At each end of a wheel gripper's beam, a plate ties three guide rods to the beam. Depth counts from the beam's rear face, height from its middle. The beam is 50 mm deep and 100 mm high, with M6 threads in its end at depth 12.5 mm, heights ±37.5 mm. The 16 mm rods end flush with the beam, each with an M8 thread: two at depth 67 mm, heights ±32 mm, and one at depth 151 mm, height 0. Two loose nut bars lie in slots within 8 mm of the rear face, at heights −12.5 and 37.5 mm, and must not slide out. Nothing may project behind the beam. In front, the gripper's jaws slide past the plate at depth 170 mm, and must not touch it. Gripping loads the rods' ends with up to 620 N in depth. Wet workshop; 600 a year.

Beam and rods end in one plane, so a flat plate joins them. It is laser cut from 12 mm aluminium 6061-T6, drilled in a jig and anodised black against the wet.

It starts 1 mm in front of the beam's rear face. That keeps it clear of whatever the beam is mounted on, and still covers the slots, so the nut bars are captive without screws of their own.

The plate is 100 mm high over the beam and the first two rods, then narrows towards the single far rod, where more width would only add weight. 11.5 mm of metal remain beyond that hole, and the plate ends 3 mm short of the jaws.

Three 9 mm holes take M8 screws into the rods, and two 6.6 mm holes take M6 screws into the beam. Each M6 joint has to hold 310 N by friction. The holes' play lets the rods line up before the screws are tightened.

The part in build123d (millimetres):

```python
"""End plate. x is the depth plus 12 mm, y runs along the beam from its middle, and z is the height."""

from math import radians, sin, tan
from typing import NamedTuple
from build123d import *

class Holes(NamedTuple):
    """Like holes in one face. kind: drill, tap, ream, spot (flat bottom) or sink (90 degrees)."""
    way: str
    level: float
    at: list
    d: float
    depth: float
    kind: str = "drill"
    through: bool = False


class Bore(NamedTuple):
    """Round milled seats. cored: the opening that is there before; lead: the chamfer at the mouth."""
    way: str
    level: float
    at: list
    d: float
    depth: float
    cored: float = 0
    lead: float = 0


class Facing(NamedTuple):
    """A milled face about a centre. size: a diameter, or length and width; inner: the opening in a round one."""
    way: str
    level: float
    at: tuple
    size: object
    inner: float = 0
    cutter: float = 63
    stock: float = 3


def grid(us, vs):
    return [(u, v) for u in us for v in vs]


def oblong(u0, u1, v0, v1, radius=0):
    return [(u0, v0, radius), (u1, v0, radius), (u1, v1, radius), (u0, v1, radius)]


def both_sides(half):
    return half + [(u, -v, *r) for u, v, *r in reversed(half)]


WAYS = {"+X": (1, 0, 0), "-X": (-1, 0, 0), "+Y": (0, 1, 0), "-Y": (0, -1, 0), "+Z": (0, 0, 1), "-Z": (0, 0, -1)}
PITCH = {3: 0.5, 4: 0.7, 5: 0.8, 6: 1, 8: 1.25, 10: 1.5, 12: 1.75, 16: 2, 20: 2.5}
CLEAR = {3: 3.4, 4: 4.5, 5: 5.5, 6: 6.6, 8: 9, 10: 11, 12: 13.5, 16: 17.5, 20: 22}
CLAMP_THICK = 12
BEAM_HALF = 285
BEAM_SECTION = (50, 100)
BEAM_X = CLAMP_THICK + BEAM_SECTION[0] / 2
BEAM_PORTS = grid((-12.5, 12.5), (-37.5, 37.5))
END_PLATE = both_sides([(13, 50, 6), (140, 50, 12), (179, 20, 10)])
RODS = [(79, -32), (79, 32), (163, 0)]
END_SCREWS = [(BEAM_X + x, z) for x, z in BEAM_PORTS[:2]]


def point(way, level, at=(0, 0)):
    coordinates = list(at[:2])
    coordinates.insert("XYZ".index(way[1]), level)
    return Vector(*coordinates)


def spot(way, level, at=(0, 0)):
    """A frame on a face, its z out of that face."""
    return Location(Plane(point(way, level, at), WAYS["+Y" if way[1] == "X" else "+X"], WAYS[way]))


def seen_from(frame, place):
    return (frame.inverse() * Pos(place)).position


def contour(corners):
    """The closed wire through corners (x, y) or (x, y, radius)."""
    spots, turns, edges = [Vector(*c[:2]) for c in corners], [], []
    for k, here in enumerate(spots):
        radius = corners[k][2] if len(corners[k]) > 2 else 0
        back, on = (spots[k - 1] - here).normalized(), (spots[(k + 1) % len(spots)] - here).normalized()
        half = radians(back.get_angle(on)) / 2
        turns.append([here + back * (radius / tan(half)), here + (back + on).normalized() * (radius / sin(half) - radius), here + on * (radius / tan(half))] if radius else [here])
    for turn, following in zip(turns, turns[1:] + turns[:1]):
        if len(turn) == 3:
            edges.append(Edge.make_three_point_arc(*turn))
        if (following[0] - turn[-1]).length > 1e-6:
            edges.append(Edge.make_line(turn[-1], following[0]))
    return Wire(edges)


def anticlockwise(corners):
    area = sum(a[0] * b[1] - a[1] * b[0] for a, b in zip(corners, corners[1:] + corners[:1]))
    return corners if area > 0 else corners[::-1]


def sketch_of(corners):
    return Face(contour(anticlockwise(corners)))


def block(way, start, end, corners, draft=0, edge=0, heel=0):
    """An outline drawn out along a way, with draft; edge and heel round its far and its near rim."""
    frame = spot(way, start)
    flat = [(*tuple(seen_from(frame, point(way, start, c)))[:2], *c[2:]) for c in corners]
    with BuildPart() as part:
        extrude(sketch_of(flat), abs(end - start), taper=draft)
        for radius, which in ((edge, -1), (heel, 0)):
            if radius:
                fillet(part.faces().sort_by(Axis.Z)[which].edges(), radius)
    return frame * part.part


def round_body(way, centre, outline, closed=False):
    """An outline of (radius, level) turned about an axis."""
    corners = outline if closed else [(0, outline[0][1]), *outline, (0, outline[-1][1])]
    with BuildPart() as part:
        revolve(Plane.XZ * sketch_of(corners), Axis.Z)
    return spot("+" + way[1], 0, centre) * part.part


def about(centre, length, width, radius):
    return oblong(centre[0] - length / 2, centre[0] + length / 2, centre[1] - width / 2, centre[1] + width / 2, radius)


def drilled(holes):
    """Diameter and depth of the drill that goes ahead of a tap or a reamer."""
    if holes.kind == "tap":
        return round(holes.d - PITCH[holes.d] + 0.01, 1), holes.depth + 3 * PITCH[holes.d]
    return round(holes.d) - 0.2, holes.depth + 0.6


def cutter(feature):
    """What one machined feature takes away, about its own frame."""
    if isinstance(feature, Facing):
        if isinstance(feature.size, tuple):
            return block("+Z", 0, feature.stock + 1, about((0, 0), *feature.size, feature.cutter / 2))
        return round_body("+Z", (0, 0), oblong(feature.inner / 2, feature.size / 2, 0, feature.stock + 1), closed=True)
    radius, depth = feature.d / 2, feature.depth
    outline = [(radius, -depth), (radius, 1)]
    if isinstance(feature, Bore):
        if feature.lead:
            outline = [(radius, -depth), (radius, -feature.lead), (radius + feature.lead, 0), (radius + feature.lead, 1)]
    elif feature.kind == "sink":
        outline = [(1, 1 - radius), (radius, 0), (radius, 1)]
    elif feature.through:
        outline = [(radius, -depth - 1), (radius, 1)]
    elif feature.kind in ("tap", "ream"):
        drill, deep = drilled(feature)
        outline = [(0.1, -deep - 0.3 * drill), (drill / 2, -deep), (drill / 2, -depth), *outline]
    elif feature.kind == "drill":
        outline = [(0.1, -depth - 0.3 * feature.d), *outline]
    return round_body("+Z", (0, 0), outline)


def spots(feature):
    return [spot(feature.way, feature.level, at) for at in ([feature.at] if isinstance(feature, Facing) else feature.at)]


def machine(*features):
    """Cuts faces, seats and holes in the part that is being built."""
    for large in (True, False):
        tools = [frame * tool for feature in features if isinstance(feature, Holes) != large for tool in [cutter(feature)] for frame in spots(feature)]
        if tools:
            add(tools, mode=Mode.SUBTRACT)


def plate(way, level, thickness, corners, *holes):
    """A flat piece that lies on a face; holes: (diameter, places)."""
    top = level + thickness * sum(WAYS[way])
    with BuildPart() as part:
        add(block(way, level, top, corners))
        machine(*[Holes(way, top, at, d, thickness, through=True) for d, at in holes])
    return part.part


END_PLATE_HOLES = [Holes("+Y", BEAM_HALF + CLAMP_THICK, at, CLEAR[m], CLAMP_THICK, through=True) for m, at in ((8, RODS), (6, END_SCREWS))]

result = plate('+Y', BEAM_HALF, CLAMP_THICK, END_PLATE, *[(h.d, h.at) for h in END_PLATE_HOLES])
```
